- Guides a floating collision cover on an X-ray stand. When the cover is pushed, pin and guide plate shift by up to 8 mm, and a switch must notice. Seven per stand, 2,100 a year.
- z = 0 is the face on which the pin stands. It is fixed from behind by an M4 screw that reaches 7 to 9 mm into it.
- Guide plate: z = 52 to 64 at rest, with an 8.5 mm hole.
- Spring round the pin: 9 mm inside, 52 mm long as fitted, 11 N at most.
- Inductive switch: 5 mm across, 9.5 mm from the pin's axis, its face at z = 63.6. It senses steel within 1 mm.
- Sideways pushes of about 40 N near the guide.

The switch settles the material: it needs steel in front of it. With 2,100 a year and nothing but round shapes, free-cutting bar on a lathe is the obvious way, in one set-up, then tapped and zinc-plated.

The shank is 8 mm, which leaves 0.25 mm all round in the guide and half a millimetre in the spring. A 40 N push at 58 mm bends it with 2.3 N m, about 49 MPa at the foot, where the thread has hollowed it.

The head does two jobs. It stops the guide plate at z = 64, and its 23 mm diameter reaches over nearly all of the switch beside it. At rest, 0.4 mm lies between them, so a small shift already opens the switch. The M4 thread is 11 mm deep, enough for either screw. A 0.4 mm chamfer at the foot helps the pin into guide and spring.

CAD program (build123d, mm):

```python
"""Guard pin. Guides a floating cover. Its head is the outer stop, and the target of a switch, which opens when more than 1 lies between them: 0.4 at rest, and a shift of 0.6."""

from build123d import *

GUARD_PIN = 8
GUARD_HEAD = (23, 3)
GUARD_T = 12
GUARD_SPRING = (0.9, 10.8, 52)
PITCH = {3: 0.5, 4: 0.7, 5: 0.8, 6: 1, 8: 1.25, 10: 1.5, 12: 1.75}
Z = Vector(0, 0, 1)
DOWN = (Align.CENTER, Align.CENTER, Align.MAX)


def outline(*corners):
    """A face in XY through corners (x, y) or (x, y, radius)."""
    face = Face(Wire.make_polygon([c[:2] for c in corners]))
    for x, y, radius in (c for c in corners if len(c) > 2 and c[2]):
        face = face.fillet_2d(radius, [face.vertices().sort_by_distance((x, y, 0))[0]])
    return face if face.normal_at().Z > 0 else -face


def seat(point, way):
    return Plane(point, z_dir=way).location


def turned(*profile):
    """A half section (radius, z) turned about z."""
    return Solid.revolve(Plane.XZ * outline(*profile), 360, Axis.Z)


def drill(seats, d, depth, start=0):
    """Holes from start to depth under each seat, in the part that is being built."""
    with Locations(*(s * Pos(0, 0, -start) for s in seats)):
        Cylinder(d / 2, depth - start, align=DOWN, mode=Mode.SUBTRACT)


def tap(seats, d, depth, start=0):
    """Blind threads, with the core hole three pitches deeper."""
    drill(seats, d, depth, start)
    drill(seats, d - PITCH[d], depth + 3 * PITCH[d], start)


GUARD_Z = GUARD_SPRING[2]  # from a spring's foot to what it presses on

(head, height), length = GUARD_HEAD, GUARD_Z + GUARD_T
with BuildPart() as pin:
    add(turned((0, 0), (GUARD_PIN / 2 - 0.4, 0), (GUARD_PIN / 2, 0.4), (GUARD_PIN / 2, length), (head / 2, length), (head / 2, length + height), (0, length + height)))
    tap([seat((0, 0, 0), -Z)], 4, 11)

result = pin.part
```
